- Right wall of a walking robot's body, which also carries two hip shafts. 3,000 a year.
- Datum: outer face at the lower edge; x forward from the body's centre, y inward, z up.
- Plates below z 0 and above z 98.5 have pockets 10.2 × 1.4, 1.1 deep, at x −20 and 15, y 1.4.
- Shafts of 5 mm at x −19.5 and 21.5, z 34.2. Leg hubs, 8.2 across, turn on them and reach in to y 8.9. On one foot, 4.7 N rests on the two.
- Front wall begins at x 30.6. A plate fixed to it lies at x 23.4 to 25, up to z 92.5, its end at y 2.2; hold it from moving forward or up.
- Rear wall, x −36 to −34, fits inside this one. Its sprung barb, 7.6 high, clicks outward at x −28.3 to −24.9, z 84, and must be pressed free from outside.
- A hook from below catches at x −2.5, barb underside at z 7.5, tip at y 2.4.

The wall has to locate five neighbours and let them go again, so the catches are moulded in. It is ABS, 2 mm thick.

At each hip a cup 9 mm deep takes the leg's hub with about 0.4 mm of room all round. The shaft runs in a 5.1 mm hole in the cup's 2 mm floor, chamfered on both sides so that it finds its way in.

An angled clasp stands in front of and above the front wall's plate, with 0.1 mm of play. A window 3.8 × 10.5 mm takes the rear barb, and a small screwdriver can press it there. The bar that forms the two rear tabs runs through the wall's whole height and narrows the window's inner 1.2 mm to 3.4 mm, with its edge at x −25; the barb clears that by 0.2 mm, since its sloping front enters the wall only at x −25.2. A low rib backs the rear wall and is interrupted where the latch passes. A ledge 1.2 mm deep, with its top at z 7.3, gives the lower hook 0.8 mm of catch and 0.2 mm of play. The tabs fit the plates' pockets; the upper ones have a lead-in.

The model, in FreeCAD:

```python
"""Right panel. Its origin is on the outer face, at the lower edge."""

import math
import FreeCAD as App
import Part
from FreeCAD import Vector

WALL, WALL_H = 2, 98.5
FRONT_X = 35
REAR_X = -36
SEAM_X = 30.5
SEAM = 0.1
PLATE_T = 2
BOTTOM_Z = 156.5
WALL_Z = BOTTOM_Z + PLATE_T
TAB_L = 10
TAB_T = 1.2
TAB_H = 1
TAB_LEAD = 0.3
SIDE_TABS = (-20, 15)
RIB_T, RIB_H, CLASP_H = 1.2, 0.8, 3
HOOK_X = -2.5
HOOK_H = 7.5
HOOK_PLAY = 0.2
LEDGE = (12, 1.2, 1.2)
SLOT_X = -26.5
SLOT_Z = 242.5
SLOT_W = 3.8
SLOT_H = 10.5
SLOT_EDGE = 0.3
LENS_SEAT = 9
LAMP_FLANGE = 1
KEEPER_X = FRONT_X - LENS_SEAT - LAMP_FLANGE
KEEPER_T = 1.6
KEEPER_Z = (229, 243, 251)
HIPS = (-19.5, 21.5)
LEG_L = 186
HIP_BORE = 5.1
CUP_D = 8.9
CUP_DEPTH = 9
CUP_WALL = 1.2
CHAMFER = 0.3
ANKLE_Z = 7.5
SWING = 5.4
HIP_Z = ANKLE_Z + LEG_L * math.cos(math.radians(SWING))
INWARD = Vector(0, 1, 0)
TOL = 1e-3


def tabs():
    """A wall's lower and upper tab; the wall's outside is toward -y. The upper one has a lead-in for the top plate."""
    both = Part.makeBox(TAB_L, TAB_T, WALL_H + 2 * TAB_H, Vector(-TAB_L / 2, -TAB_T / 2, -TAB_H))
    lead = [e for e in both.Edges
            if e.CenterOfMass.z > WALL_H + TAB_H - TOL and e.CenterOfMass.y < TAB_T / 2 - TOL]
    return both.makeChamfer(TAB_LEAD, lead)


HIP_SEATS = [Vector(x, 0, HIP_Z - WALL_Z) for x in HIPS]


def hub_room():
    """The inside of a side panel's cup, with the lead-in to the shaft's seat in its floor"""
    room = Part.makeCone(CUP_D / 2, CUP_D / 2 - 0.15, CUP_DEPTH, Vector(0, 0, 0), INWARD)
    lead = Part.makeCone(HIP_BORE / 2 + CHAMFER, HIP_BORE / 2, CHAMFER, Vector(0, CUP_DEPTH, 0), INWARD)
    return room.fuse(lead)


def upright(shape, x):
    """The upright edge of the outer face at x"""
    middle = Vector(x, 0, WALL_H / 2)
    return [e for e in shape.Edges if e.CenterOfMass.distanceToPoint(middle) < TOL]


clasp_x, clasp_z = KEEPER_X + SEAM + RIB_T, KEEPER_Z[-1] + SEAM + RIB_T - WALL_Z
slot_z = SLOT_Z - WALL_Z

panel = Part.makeBox(SEAM_X - REAR_X, WALL, WALL_H, Vector(REAR_X, 0, 0))
panel = panel.makeFillet(1, upright(panel, REAR_X))
panel = panel.makeChamfer(CHAMFER, upright(panel, SEAM_X))

slot = Part.makeBox(SLOT_W, WALL, SLOT_H, Vector(SLOT_X - SLOT_W / 2, 0, slot_z - SLOT_H / 2))
slot = slot.makeFillet(0.4, [e for e in slot.Edges if abs(e.CenterOfMass.y - WALL / 2) < TOL])
panel = panel.cut(slot)
slot_rim = [e for e in panel.Edges
            if abs(e.CenterOfMass.y) < TOL
            and abs(e.CenterOfMass.x - SLOT_X) < SLOT_W
            and abs(e.CenterOfMass.z - slot_z) < SLOT_H]
panel = panel.makeFillet(SLOT_EDGE, slot_rim)

additions = [tabs().translated(Vector(x, WALL - TAB_T / 2, 0)) for x in SIDE_TABS]

# backs the rear panel, with a gap for its latch
rib = Part.makeBox(RIB_T, RIB_H, WALL_H - 4, Vector(REAR_X + WALL + SEAM, WALL, 2))
gap = Part.makeBox(4 * RIB_T, RIB_H, SLOT_H + 2,
                   Vector(REAR_X + WALL - 2 * RIB_T, WALL, slot_z - (SLOT_H + 2) / 2))
additions.append(rib.cut(gap))

# the clasp holds the front panel back and down by its lamp keeper
clasp_drop = KEEPER_Z[-1] - KEEPER_Z[1]
clasp_l = RIB_T + 2 * KEEPER_T
additions.append(Part.makeBox(RIB_T, CLASP_H, clasp_drop, Vector(clasp_x - RIB_T, WALL, clasp_z - clasp_drop)))
additions.append(Part.makeBox(clasp_l, CLASP_H, RIB_T, Vector(clasp_x - clasp_l, WALL, clasp_z - RIB_T)))

# for the bottom plate's hook
additions.append(Part.makeBox(*LEDGE, Vector(HOOK_X - LEDGE[0] / 2, WALL, HOOK_H - HOOK_PLAY - LEDGE[2])))

for seat in HIP_SEATS:
    additions.append(Part.makeCone(CUP_D / 2 + CUP_WALL + 0.1, CUP_D / 2 + CUP_WALL - 0.1,
                                   CUP_DEPTH + WALL, seat, INWARD))
panel = panel.multiFuse(additions).removeSplitter()

for seat in HIP_SEATS:
    panel = panel.cut(hub_room().translated(seat))
    panel = panel.cut(Part.makeCylinder(HIP_BORE / 2, CUP_DEPTH + WALL, seat, INWARD))
    panel = panel.cut(Part.makeCone(HIP_BORE / 2, HIP_BORE / 2 + CHAMFER, CHAMFER,
                                    seat + Vector(0, CUP_DEPTH + WALL - CHAMFER, 0), INWARD))

result = panel.removeSplitter()
Part.show(result)
```
